One plate has to connect ankle and foot in our small humanoid: its job is to pass 34 N m from the ankle's drive plate, on its outer side, to the foot's carrier, on its inner side. The gap between them is 6 mm.

Datum: ankle axis; x forward, z up, in mm.

- Drive plate: two 5 mm dowels stand out 5 mm at (-13.5, -37.6) and (27.6, -28.9). Two M4 screws come through at (-3.7, -35.5) and (17.8, -31.0).
- Carrier: M4 threads at (-18.8, -51.7), (14.2, -53.1), (40.2, -37.5).
- A boss of the drive plate, 52 mm in diameter, passes over the top on the ankle axis.
- The shank's rear stop meets this part along the line from (-23, -25) to (-24.6, -42.4).

There must be no play, because the ankle is zeroed on that stop. Ten a year, for left and right feet.

Play decides the joint. The drive plate's two screws, only 22 mm apart, would slip at 34 N m, so the dowels take the torque and the screws only clamp. The dowels are 42 mm apart and carry 34 / 0.042 = 810 N each. On 4.4 mm of full diameter that is 37 MPa, easy for 6061-T6 and too much for a printed nylon plate.

The plate fills the 6 mm gap. I laser-cut the outline and then drill and ream the dowels' holes to 5 H7 on the mill, since a laser edge is not accurate enough for them.

The drive plate's two screws end here, in M4 threads through the plate. The carrier has its own threads, so its three holes are plain; that joint holds by friction, which must be tested.

The top edge is hollowed and passes 2 mm below the boss. The rear edge is straight, to meet the stop over its length. The front tapers forward over the carrier. Two slots lie between the carrier's screws.

All holes go right through, so the plate fits either foot.

CAD program (CadQuery, mm):

```python
"""Foot cheek. Ties the ankle plate to the side of the foot carrier; two dowels take the ankle's torque from the plate."""

import math
import cadquery as cq

CLEARANCE = {2: 2.4, 2.5: 2.9, 3: 3.4, 4: 4.5}
ANKLE_PLATE_LEAN = 12
ANKLE_BOLTS = (34, 11)
DOWEL = (5, 10)
DOWEL_SPREAD = 21
CHEEK_T = 6
FOOT_BOLT_R = 55
FOOT_BOLT_ANGLES = (-110, -75, -43)
CHEEK = [(-23, -25, 2), (-26, -57, 4), (16, -60, 10), (66, -48, 1), (66, -44, 1), (39, -22, 4), (24, -23, 6), (8, -28, 20), (-10, -28, 6)]
CHEEK_SLOT, CHEEK_SLOT_LAND, CHEEK_SLOT_RISE = 4.5, 15, 1
RIGHT = (0, -1, 0)


def polar(r, angle):
    return r * math.cos(math.radians(angle)), r * math.sin(math.radians(angle))


def on_ankle(u, v):
    """The side view (x, z) of a point on the leaning ankle plate."""
    c, s = polar(1, ANKLE_PLATE_LEAN - 90)
    return u * c - v * s, u * s + v * c


foot_bolts = [polar(FOOT_BOLT_R, a) for a in FOOT_BOLT_ANGLES]
cheek_threads = [on_ankle(ANKLE_BOLTS[0], s * ANKLE_BOLTS[1]) for s in (1, -1)]
cheek_dowels = [on_ankle(ANKLE_BOLTS[0], s * DOWEL_SPREAD) for s in (1, -1)]

cheek = cq.Workplane("XZ").polyline([(x, z) for x, z, r in CHEEK]).close().extrude(CHEEK_T / 2, both=True)
for x, z, r in CHEEK:
    cheek = cheek.edges(cq.selectors.NearestToPointSelector((x, 0, z))).fillet(r)

for (ax, az), (bx, bz) in zip(foot_bolts, foot_bolts[1:]):
    middle = cq.Plane(origin=((ax + bx) / 2, 0, (az + bz) / 2), xDir=(bx - ax, 0, bz - az), normal=RIGHT)
    slot = (
        cq.Workplane(middle)
        .center(0, CHEEK_SLOT_RISE)
        .slot2D(math.hypot(bx - ax, bz - az) - CHEEK_SLOT_LAND, CHEEK_SLOT)
        .extrude(CHEEK_T, both=True)
    )
    cheek = cheek.cut(slot)

cheek = (
    cheek.faces("<Y").workplane(origin=(0, 0, 0))
    .pushPoints(foot_bolts).hole(CLEARANCE[4])
    .pushPoints(cheek_threads).hole(4)
    .pushPoints(cheek_dowels).hole(DOWEL[0])  # reamed H7
)

result = cheek
```
